We need the housing that holds a robot's last motor and reducer in line under its wrist body. Measure from the body's lower face, down positive.
- Body: a 50 mm square pocket with 10.5 mm corners; eight M3 at (±19, ±29.5) and (±29.5, ±19). Stay within its 73 mm square.
- Motor, in the pocket: face at −3, 30 mm pilot, four M4 on 46 mm at 45°, O-ring of 35 mm mean diameter under its flange.
- Reducer: seat at 31, 50 mm pilot 21 long with an O-ring, 62 mm flange, twelve M2.5 on 56.5 mm, first at 15°.

Torque peaks at 30 N m. The space between motor and reducer holds grease, which must be filled and vented from outside. A zero mark must show beside the tool flange, at −60°. Oil mist and dust; 200 a year.

Motor and reducer must share an axis, so this is a turned piece: the 50 mm and 30 mm bores can both be cut from the front in one chucking. 6061 keeps weight off the wrist.

I turn an 80 mm plate and mill it to 68 mm square, 9 mm thick, which leaves room for the eight screw heads round the barrel. A 3 mm square spigot, 49.9 across, locates it in the pocket.

The barrel is 63 mm across. Its 6.5 mm wall leaves 2 mm on either side of the M2.5 threads, but 1 mm inside them at the bore's mouth, and 1.5 mm outside their last 0.5 mm, where the lowest groove passes. At peak torque each of these screws sees 30 / 0.02825 / 12 = 88 N. The bore's mouth has a 30° lead-in, so the O-ring isn't cut.

The web under the motor is 12 mm thick, so its screw holes end blind and can't leak. Two M4 ports in neighbouring sides reach the grease room, one to fill and one to vent. Three shallow grooves run round the barrel.

The part in FreeCAD (millimetres):

```python
"""J6 housing. z runs up, and z = 0 is 86 mm above the body's lower face; angles run from +x toward +y."""

import FreeCAD as App
import Part
from FreeCAD import Vector
from math import cos, radians, sin, tan

UP, DOWN, FORE, NEAR = Vector(0, 0, 1), Vector(0, 0, -1), Vector(1, 0, 0), Vector(0, -1, 0)
LEAD_IN = 0.5
RING_LEAD = (1, 30)  # width and angle of the lead-in that an O-ring passes
PITCH = {2: 0.4, 2.5: 0.45, 3: 0.5, 4: 0.7, 5: 0.8, 6: 1, 8: 1.25, 10: 1.5, 12: 1.75}
CORE = {2: 1.6, 2.5: 2.05, 3: 2.5, 4: 3.3, 5: 4.2, 6: 5, 8: 6.8, 10: 8.5, 12: 10.2}
CLEAR = {2: 2.4, 2.5: 2.9, 3: 3.4, 4: 4.5, 5: 5.5, 6: 6.6, 8: 9, 10: 11, 12: 13.5}


def ring(r, count, first=0):
    return fan(r, [first + 360 * k / count for k in range(count)])


def fan(r, angles):
    return [(r * cos(radians(a)), r * sin(radians(a))) for a in angles]


def grid(xs, ys):
    return [(x, y) for x in xs for y in ys]


def on_z(z, points):
    return [Vector(x, y, z) for x, y in points]


MOTOR_6_PILOT, MOTOR_6_CIRCLE, MOTOR_6_SCREW = 30, 46, 4

BODY_BOTTOM = -86
POCKET = 50
POCKET_CORNER = 10.5
J6_PLATE, J6_PLATE_D, J6_PLATE_Z, J6_BARREL_D, J6_FACE, J6_MOTOR_Z = 68, 80, -95, 63, -117, -83
J6_GROOVES, J6_GROOVE, J6_SPIGOT = (-101, -106, -111), (0.8, 0.5), POCKET - 0.1
J6_PLATE_SCREWS = grid((-19, 19), (-29.5, 29.5)) + grid((-29.5, 29.5), (-19, 19))
J6_PILOT = 50
J6_CASE_SCREWS = ring(28.25, 12, 15)
J6_PORT_Z = (J6_PLATE_Z + BODY_BOTTOM) / 2
TOOL_NOTCH = -60

# Like holes: their mouths, the drill's direction, diameter, depth, and drill or tap
J6_HOLES = {
    "zero mark": (on_z(J6_FACE + 2.5, fan(J6_BARREL_D / 2, [TOOL_NOTCH])), on_z(0, fan(-1, [TOOL_NOTCH]))[0], 2, 1.5, "drill"),  # over the flange's notch
    "plate screws": (on_z(J6_PLATE_Z, J6_PLATE_SCREWS), UP, CLEAR[3], BODY_BOTTOM - J6_PLATE_Z, "drill"),
    "case screws": (on_z(J6_FACE, J6_CASE_SCREWS), UP, 2.5, 6.5, "tap"),
    "motor screws": (on_z(J6_MOTOR_Z, ring(MOTOR_6_CIRCLE / 2, 4, 45)), DOWN, MOTOR_6_SCREW, 8.2, "tap")}
# The ways are the core holes of the ports' threads
J6_PORTS = [([UP * J6_PORT_Z - way * (J6_PLATE / 2)], way, 4, 7, "drill") for way in (FORE, NEAR)]
J6_WAYS = [(at, way, CORE[d], (J6_PLATE - MOTOR_6_PILOT) / 2 + 1, "drill") for at, way, d, depth, kind in J6_PORTS]


def drill(shape, *patterns):
    """Cuts hole patterns. A blind tapped hole is drilled two pitches deeper than its thread."""
    rise = 0.5
    for at, way, d, depth, kind in patterns:
        for p in at:
            shape = shape.cut(Part.makeCylinder(d / 2, depth + rise, p - way * rise, way))
            if kind == "tap":
                shape = shape.cut(Part.makeCylinder(CORE[d] / 2, 2 * PITCH[d], p + way * depth, way))
    return shape


def bore(shape, at, way, d, depth, lead=LEAD_IN, angle=45):
    """A machined bore with a lead-in at its mouth; angle: of the lead-in to the axis."""
    r, height = d / 2, lead / tan(radians(angle))
    shape = shape.cut(Part.makeCone(r + lead, r, height, at, way))
    return shape.cut(Part.makeCylinder(r, depth - height, at + way * height, way))


def centred(size, start, end):
    """A square block about the z axis."""
    return Part.makeBox(size, size, end - start, Vector(-size / 2, -size / 2, start))


r = J6_BARREL_D / 2
barrel = Part.makeCylinder(r, J6_PLATE_Z - J6_FACE, UP * J6_FACE)
for z in J6_GROOVES:
    groove = Part.makeCylinder(r + 0.5, J6_GROOVE[0], UP * z)
    barrel = barrel.cut(groove.cut(Part.makeCylinder(r - J6_GROOVE[1], J6_GROOVE[0], UP * z)))

plate = centred(J6_PLATE, J6_PLATE_Z, BODY_BOTTOM)
plate = plate.common(Part.makeCylinder(J6_PLATE_D / 2, BODY_BOTTOM - J6_PLATE_Z, UP * J6_PLATE_Z))

spigot = centred(J6_SPIGOT, BODY_BOTTOM, J6_MOTOR_Z)
spigot = spigot.makeFillet(POCKET_CORNER, [e for e in spigot.Edges if e.BoundBox.ZLength > 1])

part = barrel.fuse(plate).fuse(spigot).removeSplitter()
part = bore(part, UP * J6_FACE, UP, J6_PILOT, J6_PLATE_Z - J6_FACE, *RING_LEAD)
part = bore(part, UP * J6_MOTOR_Z, DOWN, MOTOR_6_PILOT, J6_MOTOR_Z - J6_PLATE_Z)
part = drill(part, *J6_WAYS)
part = drill(part, *J6_HOLES.values(), *J6_PORTS)

result = part.removeSplitter()
Part.show(result)
```
